- Purpose: limits how far the handles of a hand punch open.
- Datum: the outer face of a 2 mm lever wall, and the axis of a 4 mm hole in it, 24 mm from the tool's pivot.
- Outside the wall, a 2 mm thick lug of the other lever swings past, 0.3 to 2.3 mm from the datum face. With the tool open, its flat side must stop about 2.8 mm from the hole's axis.
- With the tool closed, another edge of that lever comes to 4 mm from the axis on the opposite side, and must not touch.
- Inside the wall there is 10.5 mm to the opposite wall.
- Load: 860 N sideways from the lug, when the handles are pulled apart.
- Damp storage; no welding.
- 100,000 a year.

The lug needs a solid round face across nearly its whole thickness. The head is therefore 2.3 mm high and 5.5 mm across. That sets the open position, and leaves 1.3 mm to the edge that approaches when the tool closes.

The 860 N acts 1.3 mm outside the wall. It bends the 3.9 mm shank with 860 × 1.3 / 5.82 ≈ 190 MPa.

The shank goes through the wall, and its hollow end is rolled out to 5 mm on the inside, less than 1 mm high. Rolling needs soft steel, so the rivet is cold headed from C10C and zinc plated.

The part in CadQuery (millimetres):

```python
"""Stop rivet. Its head stands under the turret lever, where the lug of the anvil lever meets it."""

import cadquery as cq

SHEET = 2
RIVET_PLAY = 0.1
STOP_HOLE, STOP_HEAD_D, STOP_HEAD_H = 4, 5.5, 2.3
ROLL_LAND, ROLL_SHAPE = 0.3, 0.35  # a rolled bead's straight side, and its crown to its width
HOLLOW, FLOOR_SHAPE = 0.3, 0.3  # depth of a rivet's hollow, and of its cone to its bore
STOP_RIVET = (STOP_HEAD_D, STOP_HEAD_H, 0.3, [(STOP_HOLE - RIVET_PLAY, SHEET)], 2.2, 5)


def rolled_end(z, bore, roll_d):
    """The bead of a tube's end, rolled outward over a face at z."""
    crown = (roll_d - bore) / 2 * ROLL_SHAPE
    return (
        cq.Workplane("XZ")
        .moveTo(roll_d / 2, z + ROLL_LAND)
        .lineTo(roll_d / 2, z)
        .lineTo(bore / 2, z)
        .lineTo(bore / 2, z + ROLL_LAND)
        .threePointArc(((roll_d + bore) / 4, z + ROLL_LAND + crown), (roll_d / 2, z + ROLL_LAND))
        .close()
        .revolve(360, (0, 0), (0, 1))
    )


def hollow_rivet(head_d, head_h, edge_r, shank, bore, roll_d):
    """A rivet as set: the head below z = 0, then its shank, then the hollow end rolled over."""
    grip = shank[-1][1]
    head = cq.Workplane("XY").circle(head_d / 2).extrude(-head_h).faces("<Z").edges().fillet(edge_r)
    body = (
        cq.Workplane("XZ")
        .polyline([(0, 0), (shank[0][0] / 2, 0), *((d / 2, z) for d, z in shank), (bore / 2, grip),
                   (bore / 2, grip - HOLLOW), (0, grip - HOLLOW - bore * FLOOR_SHAPE)])
        .close()
        .revolve(360, (0, 0), (0, 1))
    )
    return head.union(body).union(rolled_end(grip, bore, roll_d))


result = hollow_rivet(*STOP_RIVET)
```
